Twelve of these arms sit in six pairs on a breaker's 22 mm steel pole shaft, so 18,000 are needed a year, and each pair moves one pole through a 6 mm thick link held between its two arms. Measured from the shaft's axis, the link's 7.95 mm pin lies at 32 mm; on one pair only, the drive's toggle link has a second pin of the same size at 28 mm, 39° round from the first. The shaft sees about 100 N m, all of which enters by that one pair, so each of its arms takes about 1.8 kN at the toggle pin. The pins must still pass both arms after these have been fixed to the shaft.

At 18,000 a year a press tool pays, so the crank is a flat stamping of 4 mm S355, a steel that welds well. It is welded to the shaft and zinc-plated afterwards. Only one pair needs the toggle hole, but I put both holes in every crank, so a single blank serves all six pairs.

The pin holes are 8.2 mm. The 0.25 mm of play lets a pin through two arms that the welding jig has not lined up perfectly. The toggle pin bears with 1,800 / (7.95 × 4) = 57 MPa. Each hole sits in a boss of 9 mm radius, which leaves 4.9 mm of steel round it. Straight flanks join the two bosses to each other and to the 29 mm hub, so the load spreads over a broad web. The shaft hole is 22.1 mm.

The model, in OpenSCAD:

```openscad
// Pole crank.

$fn = 96;

PLAY = 0.1;
SHAFT_D = 22;
SPLIT = 190;
LOWER_Z = 120;
CARRIER_PIVOT = [SPLIT, LOWER_Z];
CARRIER_OPEN = 17;
CARRIER_PIN = [162, 205];
PIN_D = 8;
POLE_SHAFT = [90, 232];
CRANK_R = 32;
POLE_LINK = 48;
PLATE_T = 4;
OPEN_CARRIER_PIN = turned(CARRIER_PIN, CARRIER_PIVOT, CARRIER_OPEN);
CRANK_PIN = elbow(POLE_SHAFT, CRANK_R, OPEN_CARRIER_PIN, POLE_LINK, -1);
TOGGLE_PIN = polar(POLE_SHAFT, 28, heading(POLE_SHAFT, CRANK_PIN) - 39);
CRANK_BOSS = 9;
CRANK_HOLE = PIN_D + 2 * PLAY;

function polar(centre, radius, angle) = centre + radius * [cos(angle), sin(angle)];

function heading(a, b) = atan2(b[1] - a[1], b[0] - a[0]);

function turned(point, centre, angle) =
    polar(centre, norm(point - centre), heading(centre, point) + angle);

// Where two links from a and b meet; hand 1 lies left of the line a-b.
function elbow(a, first, b, second, hand) =
    let (gap = norm(b - a))
    polar(a, first, heading(a, b)
        + hand * acos((first * first + gap * gap - second * second) / (2 * first * gap)));

module discs(centres, d) {
    for (centre = centres)
        translate(centre) circle(d = d);
}

module shaft_crank(pins, hole) {
    rotate([90, 0, 90])
        linear_extrude(PLATE_T, center = true)
            translate(-POLE_SHAFT)
                difference() {
                    union() {
                        discs([POLE_SHAFT], 29);
                        hull() discs([POLE_SHAFT, CRANK_PIN, TOGGLE_PIN], 2 * CRANK_BOSS);
                    }
                    discs([POLE_SHAFT], SHAFT_D + PLAY);
                    discs(pins, hole);
                }
}

// Welded on in pairs; the link pin has the play that the welding jig needs.
shaft_crank([CRANK_PIN, TOGGLE_PIN], CRANK_HOLE);
```
